This bar carries an antechamber door on a central screw and swings parallel to the door's flange. From the 14 mm screw's axis, a pivot journal stands at +132 mm, in two bought bushes of 14 x 18 x 15 mm; a catch post stands at -132 mm, with a 12 mm neck 32.5 mm long that must stop the bar with the door centred. The screw's nut has a 17.9 mm spigot 12 mm long and four M5 screws on a 30 x 20 mm pattern, on the outer face. A gas spring's M5 ball stud sits 45 mm beyond the pivot, 6° off the bar's line, its seat 16 mm below the outer face. The screw pushes outward with up to 5.4 kN. 200 a year.

The load is a simple beam case: 5.4 kN in the middle of a 264 mm span. I mill the bar from 304, 35 mm wide and 30 thick. With the screw's 14.5 mm hole and the nut's 18 mm counterbore taken out, the middle sees 134 MPa, against a proof stress of about 210. Thirty millimetres also holds the two bushes end to end in one 18 mm bore.

At the catch, a 14 mm slot opens to the side. Its closed end lies 6 mm past the post's axis, so the neck stops it there, and 11.5 mm of bar remains behind. A 2 mm bevel along the slot's mouth on the outer face helps the bar in under the post's head. Past the pivot the tail is cut to 16 mm thick from the flange side, which puts the ball stud's seat at its height. The tail's corners are rounded to 12 mm.

The part in OpenSCAD (millimetres):

```openscad
// Outer crossbar. The slot drops over the catch post; the thinner tail carries the gas spring's ball.

$fn = 96;

CORNER_R = 3;
BAR_W = 35;
BAR = 30;
BAR_NOSE = 14;
BAR_STEP = 22;
BAR_TAIL = 60;
TAIL_T = 16;
TAIL_R = 12;
SLOT_W = 14;
BAR_HOLE = 14.5;
BAR_BEVEL = 2;
BAR_BEVEL_L = 16;
POST_R = 132;
POST_NECK = 12;
BUSH_D = 18;
CRANK = 45;
CRANK_LEAD = 6;
BALL_THREAD = 5;
NUT_SPIGOT = [18, 12];
NUT_SCREWS = [30, 20];
BAR_TAP = 11.5;
eps = 0.01;

function polar(r, angle) = [r * cos(angle), r * sin(angle)];

// The gas spring's ball on the crossbar's tail.
crank_pin = [POST_R, 0] + polar(CRANK, CRANK_LEAD);

NUT_HOLES = [for (i = [-1, 1], j = [-1, 1]) [i * NUT_SCREWS[0] / 2, j * NUT_SCREWS[1] / 2]];

// Holes along Z.
module bore(d, start, end, places = [[0, 0]]) {
    for (p = places)
        translate([p[0], p[1], start])
            cylinder(d = d, h = end - start);
}

// Blind threads, drilled two pitches deeper.
module tapped(d, pitch, top, depth, places = [[0, 0]]) {
    bore(d, top - depth, top + eps, places);
    bore(d - pitch, top - depth - 2 * pitch, top + eps, places);
}

module outline() {
    difference() {
        hull()
            for (side = [-1, 1]) {
                translate([-POST_R - BAR_NOSE + CORNER_R, side * (BAR_W / 2 - CORNER_R)])
                    circle(CORNER_R);
                translate([POST_R + BAR_TAIL - TAIL_R, side * (BAR_W / 2 - TAIL_R)])
                    circle(TAIL_R);
            }
        translate([-POST_R, -(BAR_W + SLOT_W - POST_NECK) / 2])
            hull()
                for (side = [-1, 1])
                    translate([0, side * BAR_W / 2])
                        circle(d = SLOT_W);
    }
}

// Bevel along the slot's mouth, with a conical end.
module bevel() {
    depth = BAR_BEVEL + 1;
    translate([BAR_BEVEL_L - POST_R, -(BAR_W / 2 + 1), BAR - depth])
        hull()
            for (x = [-2 * BAR_BEVEL_L, 0])
                translate([x, 0, 0])
                    cylinder(r1 = 0, r2 = depth + eps, h = depth + eps);
}

difference() {
    linear_extrude(BAR)
        outline();
    bevel();
    translate([POST_R + BAR_STEP, -BAR_W / 2 - eps, -eps])
        cube([BAR_TAIL, BAR_W + 2 * eps, BAR - TAIL_T + eps]);
    bore(BUSH_D, -eps, BAR + eps, [[POST_R, 0]]);
    bore(BALL_THREAD + 0.5, -eps, BAR + eps, [crank_pin]);
    bore(BAR_HOLE, -eps, BAR + eps);
    bore(NUT_SPIGOT[0], BAR - NUT_SPIGOT[1] - 0.5, BAR + eps);
    tapped(5, 0.8, BAR, BAR_TAP, NUT_HOLES);
}
```
